Design a drip tray for the floor of a narrow instrument module, where a leak of 1 mL/min must reach a sensor before it drains away. Measure from the middle of the case's front edge and up from the floor's upper face. The tray has x = ±109 and y = 1.5 to 115, with a 28 mm floor hole at x = 5, y = 88. On the left, the tip of a case screw reaches in to x = -107.5 at y = 80, 10.5 mm up. A drip lip on the rear wall ends at y = 107, 18.3 mm up. The sensor has an 8 mm probe whose tip is 12 mm below its seat, and a 2.9 mm screw 11 mm beside the probe. A hose elbow pushes onto an 8 mm spigot; the bench is 17.5 mm below the floor's upper face. In some modules a wash bottle, 70 mm across, stands in the tray. Liquids are water and dilute alkali. We need 1,600 a year.

Polypropylene stands dilute alkali, and a moulding gives the sloping floor, sump and spigot in one piece. The tray is 212 x 111 x 18 mm with 2.5 mm walls. Its rear wall's inner edge is at y = 111, so the drip lip reaches 4 mm inside.

The floor falls 2 degrees from all sides to a sump 22 mm wide and 5 mm deep, which hangs through the floor hole. An 8 mm high post holds the sensor's tip 1 mm above the sump's floor. Less the standpipe, the sump has 330 mm², so 0.33 mL wets the tip. The drain's standpipe beside it is 4.5 mm high, so the sensor gets wet first.

Four feet carry the tray, since its underside slopes too. Inside, four studs end at one level to keep the bottle upright, and two posts hold it near the front wall.

The model, in CadQuery:

```python
"""Narrow tray, built rim down.

The origin is the middle of the rim, 58 mm behind the case's front edge and 18 mm above the floor's upper face.
y points to the front of the case, and z down.
"""

import math
import cadquery as cq

SIDES = (-1, 1)

SHEET = 1.5
DRAFT = 1
TRAY_WALL, SPOUT, SPOUT_DROP, SENSOR_H, BOTTLE, BOTTLE_SEAT = 2.5, (8, 5), 9, 8, (70, 84), 3.5
FALL = math.tan(math.radians(2))
SUMP = (22, 5)
SUMP_PITCH = 10
STANDPIPE = 4.5
PROBE_X = 11

# A drip tray, built rim down. Its sump hangs below what it stands on.
WIDTH, DEPTH, HEIGHT = 212, 111, 18
RIM_Z = SHEET + HEIGHT
SUMP_XY = (5, -30)
BOTTLE_XY = (50, 16)
SPOUT_XY = (SUMP_XY[0] - SUMP_PITCH / 2, SUMP_XY[1])
SENSOR_XY = (SUMP_XY[0] + SUMP_PITCH / 2 + PROBE_X, SUMP_XY[1])


def floor_depth(x, y):
    """How far the tray's floor lies below its rim."""
    return HEIGHT - TRAY_WALL - FALL * (math.dist((x, y), SUMP_XY) - SUMP[0] / 2)


def cone(x, y, z, r0, r1, height, up=1):
    """A cone that stands on (x, y, z), or hangs from it."""
    return cq.Solid.makeCone(r0, r1, height, cq.Vector(x, y, z), cq.Vector(0, 0, up))


def boss(part, x, y, z0, z1, pilot=2.3, d=6):
    """A cored screw boss from its tip at z0 up to the skin at z1."""
    post = cone(x, y, z0, d / 2, d / 2 + (z1 + 1 - z0) / 80, z1 + 1 - z0)
    core = cone(x, y, z0, pilot / 2 + 0.04, pilot / 2 + 0.04 - (z1 + 0.5 - z0) / 100, z1 + 0.5 - z0)
    return part.union(post).cut(core)


def basin(inset):
    """The tray's walls, falling floor and sump: their outside, or, one wall further in, their inside."""
    low, sump = HEIGHT - inset, SUMP[0] / 2 + TRAY_WALL - inset
    return (
        cq.Workplane("XY")
        .rect(WIDTH - 2 * inset, DEPTH - 2 * inset)
        .extrude(low, taper=DRAFT)
        .intersect(cq.Workplane(obj=cone(*SUMP_XY, 0, SUMP[0] / 2 + low / FALL, SUMP[0] / 2, low)))
        .faces("%CONE")
        .edges("not(%LINE or %CIRCLE)")
        .fillet(TRAY_WALL + 1 - inset)
        .union(cq.Workplane(obj=cone(*SUMP_XY, low - 1, sump + 0.1, sump - 0.1, SUMP[1] + 1)))
    )


def studs(part, middle, across, along, tip):
    """Four studs that grow from the tray's falling floor, up or down, to one level."""
    for x, y in ((middle[0] + i * across / 2, middle[1] + j * along / 2) for i in SIDES for j in SIDES):
        root = floor_depth(x, y) + 1
        part = part.union(cone(x, y, root, 2.2, 2, abs(tip - root), 1 if tip > root else -1))
    return part


floor, length = HEIGHT - TRAY_WALL, RIM_Z + SPOUT_DROP
spout = length - HEIGHT - SUMP[1]

part = basin(0).union(cone(*SPOUT_XY, HEIGHT + SUMP[1], SPOUT[0] / 2 + spout / 100, SPOUT[0] / 2, spout))
part = studs(part, (0, 0), 0.8 * WIDTH, 0.6 * DEPTH, HEIGHT)  # its feet
part = part.cut(basin(TRAY_WALL))

part = part.union(
    cone(*SPOUT_XY, floor + SUMP[1] - STANDPIPE, SPOUT[0] / 2, SPOUT[0] / 2 + 0.1, STANDPIPE)
)
part = boss(part, *SENSOR_XY, floor - SENSOR_H, floor)
part = part.cut(cone(*SPOUT_XY, 0, SPOUT[1] / 2 + length / 100, SPOUT[1] / 2, length))

# the bottle stands level on four studs, and two posts keep it against the front wall
part = studs(part, BOTTLE_XY, BOTTLE[0] / 2, BOTTLE[0] / 2, floor - BOTTLE_SEAT)
for angle in (210, 330):
    x = BOTTLE_XY[0] + (BOTTLE[0] / 2 + 5) * math.cos(math.radians(angle))
    y = BOTTLE_XY[1] + (BOTTLE[0] / 2 + 5) * math.sin(math.radians(angle))
    part = boss(part, x, y, floor - 14, floor_depth(x, y), 4.4, 8)

result = part
```
